At the inlet of a cold cathode vacuum gauge, one piece has to bring magnetic flux from the chamber wall to the front of the discharge cell and still let gas through. Users take it out by hand to polish it.

Measured from the shoulder it rests on, towards the inlet:

- the bore is 24 mm; the shoulder narrows it to 22 mm;
- the groove for a 1.2 mm circlip begins at 5 mm, and the circlip holds the piece;
- a 1.5 mm pin at 3.3 kV lies on the axis and ends at 3 mm. It may stand 0.5 mm off centre and needs 1.5 mm of clearance all round.

Gas conductance must be at least 2 l/s for nitrogen. The piece sees high vacuum, discharge and abrasive cloth, and must not jam in its bore.

Flux and vacuum together call for a magnetic stainless, so this is a turned disc of 430, 5 mm thick to fill the space between shoulder and circlip.

It is 23.9 mm across, but only over a 1.2 mm land at mid-height. From there the rim falls away by 0.3 mm in radius towards both faces. A full-height rim could tilt and wedge in the bore. The shape is the same either way up, so it cannot go in wrongly.

The 6 mm centre hole leaves 2.25 mm round a centred pin. With the pin 0.5 mm off and the disc's own play of 0.05 mm, 1.7 mm remains.

Four 4.5 mm holes on a 15 mm circle pass the gas. Each has 0.16 cm², and about half the molecules that enter get through: 4 × 0.16 × 11.8 × 0.5 ≈ 3.8 l/s, before counting the centre. The centre hole's edges are chamfered.

The model, in OpenSCAD:

```openscad
// Pole insert.

$fn = 96;

EDGE = 0.3;  // broken edges of turned pieces
INLET_D = 24;
POLE_D = INLET_D - 0.1;
POLE_H = 5;
POLE_EYE = 6;
POLE_LAND = 1.2;  // so short that the insert cannot wedge in the bore
PORTS = 4;  // gas holes in the pole insert
PORT_D = 4.5;
PORT_CIRCLE = 15;

eps = 0.01;

rim = POLE_D / 2;
lead = (POLE_H - POLE_LAND) / 2;
eye = POLE_EYE / 2;

module on_circle(d, count, start) {
    for (k = [0 : count - 1])
        rotate([0, 0, start + 360 * k / count])
            translate([d / 2, 0, 0])
                children();
}

module insert() {
    difference() {
        rotate_extrude()
            polygon([
                [eye + EDGE, 0],
                [rim - EDGE, 0],
                [rim, lead],
                [rim, POLE_H - lead],
                [rim - EDGE, POLE_H],
                [eye + EDGE, POLE_H],
                [eye, POLE_H - EDGE],
                [eye, EDGE]
            ]);
        on_circle(PORT_CIRCLE, PORTS, 45)
            translate([0, 0, -eps])
                cylinder(d = PORT_D, h = POLE_H + 2 * eps);
    }
}

insert();
```
